Between a robot's body covers, which end 196 mm above the floor, and its steel deck, whose underside is at 254, runs an open slot for two laser scanners. This part is the wall behind that slot and keeps dirt off the electrics. From the robot's centre (x left, y rearward), the scanners are 56 mm across, stand at (174, 301) and (-174, -301), and see 270 degrees, all but the quarter facing the centre. Each has leads with M12 plugs that leave it toward the centre, 233 to 241 mm up and 14 mm off its axis, on the drive wheel's side. Inside, 16 mm deck posts stand at (±128, ±262), and a battery with corners rounded to 12 mm reaches x = ±117 and y = 294; in front, a mast seat 150 mm wide closes the wall at y = -298 up to 222 mm above the floor, with its upper edge rounded to 10 mm, and on it stands the mast's foot, 130 mm wide and up to 250. The end covers follow the part, 0.6 mm off it; the side covers' top edges are drawn straight, at x = ±172.6 as far as y = ±255.7, and can still be changed. No load; 150 a year.

The scanners' view fixes how far out this wall may stand. Its outer faces lie at x = ±172 and y = ±298, which is 2 and 3 mm behind the scanners' axes, so the sight lines along the sides stay free. At y = 298 the 2 mm wall still clears the battery by 2 mm.

The corners are bevelled by 55 mm. That leaves 14 mm between wall and scanner, where the leads can turn.

It is one laser-cut strip of 2 mm S235 with eight 45 degree corners rolled to an inner radius of 20, then welded under the deck. It is 61 mm high and so reaches 3 mm below the covers' top, which leaves no straight way in where they follow it. The side covers as drawn don't follow the bevels: at each of the four corners a gap opens, 13 mm wide at the cover's end, and dirt falls through. Before they are cut, their top edges must be carried inward there, to 0.6 mm off the bevel. In front it stays open over 152 mm, 1 mm clear of the mast seat on each side. Above the seat, though, straight ends would leave a hole 11 mm wide and 32 mm high on each side of the mast's foot, where dirt gets in. So each end of the strip has a tongue 9 mm long, to x = ±67, from 27 mm above the lower edge up to the deck. What stays open there is 1 mm over the seat's rounded edge, 2 mm beside the foot and 4 mm above it, behind the mast.

Two 25 mm holes, one behind each scanner and 237 mm above the floor, let the plugs through with a grommet. They lie 14 mm off the bevel's middle, in line with the leads and beside the deck post. The grommet is an open ring, though, and leaves 21 mm open round the leads, where dirt gets in. Once the leads are through, each hole must be closed with a slit foam bung. The model below still lacks the bungs and the side covers' new edges.

The part in FreeCAD (millimetres):

```python
"""Deck neck. The origin is at the robot's centre, level with the wall's lower edge, 193 mm above the floor."""

import FreeCAD as App
import Part
from FreeCAD import Vector

DECK_TOP = 258
DECK_T = 4
RIM_T = 2
NECK_X, NECK_Y, NECK_BEVEL, NECK_R, NECK_LOW = 172, 298, 55, 22, 193
NECK_HOLE_AT, NECK_HOLE_Z = 14, 237
TONGUE_X, TONGUE_LOW = 67, 27  # the tongues' ends beside the mast's foot, and their lower edge over its seat
WALL_T = 5
TUNNEL_X = 70
GROMMET_HOLE = 25
X, Y, Z = Vector(1, 0, 0), Vector(0, 1, 0), Vector(0, 0, 1)
SIDES = (1, -1)


def bevelled(x, y, bevel, radius, height, inset=0):
    """A block with a plan of half sizes x and y with bevelled, blended corners."""
    x, y, bevel = x - inset, y - inset, bevel - inset * (2 - 2 ** 0.5)
    corners = [Vector(a, b, 0) for a, b in ((x, bevel - y), (x, y - bevel), (x - bevel, y), (bevel - x, y), (-x, y - bevel), (-x, bevel - y), (bevel - x, -y), (x - bevel, -y))]
    block = Part.Face(Part.makePolygon(corners + corners[:1])).extrude(Z * height)
    upright = [e for e in block.Edges if e.BoundBox.ZLength > height / 2]
    return block.makeFillet(radius - inset, upright)


NECK_HOLES = [((Vector(NECK_X - NECK_BEVEL / 2, NECK_Y - NECK_BEVEL / 2, 0) + (X - Y).normalize() * NECK_HOLE_AT) * s + Z * (NECK_HOLE_Z - NECK_LOW), (X + Y).normalize() * s) for s in SIDES]


def make_deck_neck():
    gap = TUNNEL_X + WALL_T + 1
    height = DECK_TOP - DECK_T - NECK_LOW
    neck = bevelled(NECK_X, NECK_Y, NECK_BEVEL, NECK_R, height)
    neck = neck.cut(bevelled(NECK_X, NECK_Y, NECK_BEVEL, NECK_R, height, RIM_T))
    # the opening between the tongues
    neck = neck.cut(Part.makeBox(2 * TONGUE_X, 4 * RIM_T, height, Vector(-TONGUE_X, -NECK_Y - 2 * RIM_T, 0)))
    # under the tongues, room for the mast's seat
    neck = neck.cut(Part.makeBox(2 * gap, 4 * RIM_T, 2 * TONGUE_LOW, Vector(-gap, -NECK_Y - 2 * RIM_T, -TONGUE_LOW)))
    for place, out in NECK_HOLES:  # the scanners' leads pass with their plugs
        neck = neck.cut(Part.makeCylinder(GROMMET_HOLE / 2, 4 * RIM_T, place + out * (2 * RIM_T), out * -1))
    return neck


result = make_deck_neck()
Part.show(result)
```
